Design the top plate of a swinging gear frame for a table model. 100 a year, indoors, visible from above.

Measure along the arm from the main axis. A fixed 5.46 mm steel stem stands at 0. A 2.46 mm pivot is at 46.55, a riveted stud with a 2.03 mm end at 84.08, and a turning 3.76 mm tube at 93.10. Pillars stand at −29.5 and 122.6, with 7 mm shoulders and 2.96 mm spigots. Clock pins tapering from 0.85 to 1.25 mm cross the spigots in 1.25 mm holes that begin 1.35 mm above the shoulder; they must wedge the plate down.

A flat 43 mm dial lies on top, centred on the tube, held by two M1.6 screws 5 mm from the tube's axis, on a line at 62 degrees to the arm. A shove on the model puts 41 N sideways on the tube's hole.

The pins set the thickness. They wedge only if the plate is thicker than 1.35 mm and thinner than about 2.6 − 0.85 = 1.75 mm, so I take 1.5 mm sheet. Brass C260 runs well against the steel stem. At the tube the bearing pressure is 41 / (3.8 × 1.5) = 7 MPa.

The outline is laser-cut: a strip 18 mm wide with 5 mm corners, and 10.4 mm round ears at the pillars, which cover their 7 mm shoulders. The width leaves 3.8 mm of metal outside each dial screw.

No shaft runs in a laser-cut edge. All holes are reamed or tapped in one jig, which holds their spacing: 5.5, 2.5 and 3.8 mm for the moving fits, 3 mm for the spigots, 2 mm for the stud and M1.6 for the dial.

The stud's hole is countersunk to 2.8 mm on top, so that its riveted end lies flush under the dial.

The part in OpenSCAD (millimetres):

```openscad
// Upper plate. The main axis is at x = 0; the brief's distances along the arm run toward -x. The underside is at z = 0.

$fn = 96;

MODULE = 0.7;
YEAR_TEETH = 66;
IDLER_TEETH = YEAR_TEETH + 1;
CENTRES = MODULE * (YEAR_TEETH + IDLER_TEETH) / 2;
REVERSER_OFF = 9.02; // from the tube's axis back to the riveted stud's
UPPER_T = 1.5;
STEM_D = 5.5;
PLATE_W = 18;
PLATE_CORNER = 5;
EAR_D = 10.4;
PILLAR_OUT = 29.5;
IDLER_X = -CENTRES;
EARTH_X = -2 * CENTRES;
PILLAR_XS = [PILLAR_OUT, EARTH_X - PILLAR_OUT];
REVERSER_X = EARTH_X + REVERSER_OFF;
STUD_D = 3;
IDLER_PIVOT_D = 2.5;
TUBE_D = 3.8;
AXLE_END_D = 2;
AXLE_RIVET_D = 2.8;
AGE_SCREW_OFF = 5;
AGE_SCREW_ANGLE = 62;
AGE_M = 1.6;

eps = 0.01;

module plate_blank() {
    translate([IDLER_X, 0])
        offset(r = PLATE_CORNER)
            offset(delta = -PLATE_CORNER)
                square([PILLAR_XS[0] - PILLAR_XS[1], PLATE_W], center = true);
    for (x = PILLAR_XS)
        translate([x, 0])
            circle(d = EAR_D);
}

// [x, diameter]
UPPER_HOLES = [
    [0, STEM_D],
    [IDLER_X, IDLER_PIVOT_D],
    [EARTH_X, TUBE_D],
    [PILLAR_XS[0], STUD_D],
    [PILLAR_XS[1], STUD_D],
    [REVERSER_X, AXLE_END_D]
];

module plate() {
    difference() {
        linear_extrude(UPPER_T)
            difference() {
                plate_blank();
                for (hole = UPPER_HOLES)
                    translate([hole[0], 0])
                        circle(d = hole[1]);
                for (a = [0, 180])
                    translate([EARTH_X, 0])
                        rotate(AGE_SCREW_ANGLE + a)
                            translate([AGE_SCREW_OFF, 0])
                                circle(d = AGE_M);
            }

        // 90 degree countersink for the riveted axle end
        translate([REVERSER_X, 0, UPPER_T - AXLE_RIVET_D / 2])
            cylinder(h = AXLE_RIVET_D / 2 + eps, r1 = 0, r2 = AXLE_RIVET_D / 2 + eps);
    }
}

plate();
```
